One side of a robot's wrist swings in the forearm on this part; a drive shaft for the tool flange passes through its middle.

Datum is the outer face of the wrist's aluminium gear cover, 8 mm thick, with a 34 mm bore. It can be tapped. Outward is positive.

- Forearm bearing, 50 × 65 × 7: from 4 to 11 mm.
- Drive shaft, 8 mm, in two 8 × 19 × 6 bearings: from -7 to -1 mm and from 20 to 26 mm.
- Between them an 8 × 16 × 7 lip seal, which keeps the gears' grease from a dry belt.
- Belt pulley on the shaft: starts at 27 mm.

The roll joint's 100 N m peak, taken across 114 mm between the wrist's two bearings, puts about 0.9 kN on this side; allow 1 kN with the weight. 1,500 a year.

All the seats share one axis, and the belt and gears run well only if they stay true to each other. So I turn everything in one piece of C45, 33 mm long.

A 34 mm spigot centres it in the cover and takes the 1 kN sideways load, so the screws need only hold it against tilting. Next comes the 50 mm seat for the forearm's bearing, with 0.01 mm of press. Four M4 screws on a 41 mm circle pass lengthwise through this body, which leaves 2.25 mm of steel between their holes and the seat. A 28 mm neck carries on to the outer shaft bearing.

Inside, a 19 mm seat at each end holds the shaft's bearings, 27 mm apart between centres, which steadies the shaft against the belt's pull. Behind the inner one a 16 mm pocket, 8 mm deep, takes the lip seal. The part is blackened.

The model, in CadQuery:

```python
"""Trunnion. z runs outward; the outer face of the gear cover, the brief's datum, is at z = 1."""

import cadquery as cq

FIT = 0.04  # off the diameter of a spigot
RING_PRESS = 0.01  # of a bearing ring on steel
PINION_SEAL = (8, 16, 7)

TRUNNION_R = (50 + RING_PRESS) / 2
INPUT_SEAT_R = (19 - RING_PRESS) / 2
SEAL_DEEP = PINION_SEAL[2] + 1  # a lip seal behind the inner bearing keeps the grease from the belt
TRUNNION_SECTION = [(10, -6), (16.5, -6), (17 - FIT / 2, -5.5), (17 - FIT / 2, 1), (TRUNNION_R, 1), (TRUNNION_R, 13.4), (24.4, 14), (14, 14), (14, 26.5),
                    (13.5, 27), (10, 27),
                    (INPUT_SEAT_R, 26.5), (INPUT_SEAT_R, 21), (8, 21), (8, 20), (7, 20), (7, SEAL_DEEP), (PINION_SEAL[1] / 2, SEAL_DEEP), (PINION_SEAL[1] / 2, 0.6),
                    (PINION_SEAL[1] / 2 + 0.3, 0), (INPUT_SEAT_R, 0), (INPUT_SEAT_R, -5.5)]

trunnion = cq.Workplane("XZ").polyline(TRUNNION_SECTION).close().revolve(360, (0, 0), (0, 1))

# screw holes
trunnion = (
    trunnion.copyWorkplane(cq.Workplane("XY", origin=(0, 0, 14)))
    .polarArray(41 / 2, 45, 360, 4)
    .hole(4.5, 14)
)

result = trunnion
```
